A motor inside a sealed column is plugged in through a window, and this part closes it. It also carries the motor's outside connector and an air outlet valve.

Datum is the window's centre. The window is 28 wide and 70 high with 7 mm corners, in a flat 44 mm wide. Six M3 threads lie at x = ±18, at heights of -40, 0 and +40. A 0.5 mm rubber gasket goes between.

The connector sits 18 mm above centre. It has an M18 barrel with one flat 1 mm deep, a 22 mm flange inside, and a nut outside that suits walls up to 4 mm. It must not turn when the plug is screwed on. The valve has an M10 × 1 thread, 6 long, and sits 22 mm below centre.

Inside pressure is up to 0.05 bar; outside there are water jets. 600 a year.

Pressure hardly loads this plate: 0.005 N/mm² on 28 × 70 mm is 10 N. Its thickness comes from the fittings. At 4 mm it gives the valve's M10 × 1 thread four turns, and it is the most that the connector's nut allows.

A flat plate with holes suits laser cutting, here from 5052 sheet, followed by tapping, tumbling and anodising. No tooling is needed.

The outline is 46 by 90 mm with 3 mm corners. It covers the flat's full width and leaves room for the six screws round the window. They are no more than 40 mm apart along the sides, so the gasket stays pressed.

The connector's hole is D-shaped with 0.1 mm of play all round, and its flat stops the barrel from turning.

The model, in FreeCAD:

```python
"""Hatch. Closes the window through which the shoulder's motor and encoder are plugged.
The origin is the window's centre, on the plate's inner face. y points down: the connector, above centre, is at y = -18, and the valve at y = 22"""

import math

import FreeCAD as App
import Part
from FreeCAD import Vector

CLEAR = {2.5: 2.9, 3: 3.4, 4: 4.5, 5: 5.5, 6: 6.6, 8: 9}  # ISO 273, medium


def corners(x, y, centre=(0, 0)):
    return [(centre[0] + i * x, centre[1] + j * y) for i, j in ((1, 1), (-1, 1), (-1, -1), (1, -1))]


SHOULDER_CONNECTOR_D = 18
SOCKET_FLAT = 1
Z_HATCH = 90
HATCH_W = 46
HATCH_H = 90
HATCH_T = 4
HATCH_SCREWS = corners(18, 40) + [(18, 0), (-18, 0)]
Z_SHOULDER_CONNECTOR, Z_BREATHER, BREATHER_D = 108, 68, 10  # on the hatch


def discs(diameter, low, high, points=((0, 0),)):
    return [Part.makeCylinder(diameter / 2, high - low, Vector(x, y, low)) for x, y in points]


def rounded_plate(width, height, radius, thickness):
    plate = Part.makeBox(width, height, thickness, Vector(-width / 2, -height / 2, 0))
    upright = [e for e in plate.Edges if e.BoundBox.ZLength > thickness / 2]
    return plate.makeFillet(radius, upright)


def d_shape(diameter, play=0):
    """A receptacle's barrel with its flat, or with play the hole that keeps it from turning."""
    radius = diameter / 2 + play
    flat = diameter / 2 - SOCKET_FLAT + play
    x = math.sqrt(radius**2 - flat**2)
    left, right = Vector(-x, flat, 0), Vector(x, flat, 0)
    arc = Part.Arc(left, Vector(0, -radius, 0), right).toShape()
    return Part.Face(Part.Wire([arc, Part.LineSegment(right, left).toShape()]))


def d_hole(place, diameter, wall):
    return d_shape(diameter, 0.1).translated(place).extrude(Vector(0, 0, wall))


part = rounded_plate(HATCH_W, HATCH_H, 3, HATCH_T)
holes = discs(CLEAR[3], 0, HATCH_T, HATCH_SCREWS)
holes.append(d_hole(Vector(0, Z_HATCH - Z_SHOULDER_CONNECTOR, 0), SHOULDER_CONNECTOR_D, HATCH_T))
holes += discs(BREATHER_D, 0, HATCH_T, [(0, Z_HATCH - Z_BREATHER)])  # M10 x 1

result = part.cut(holes)
Part.show(result)
```
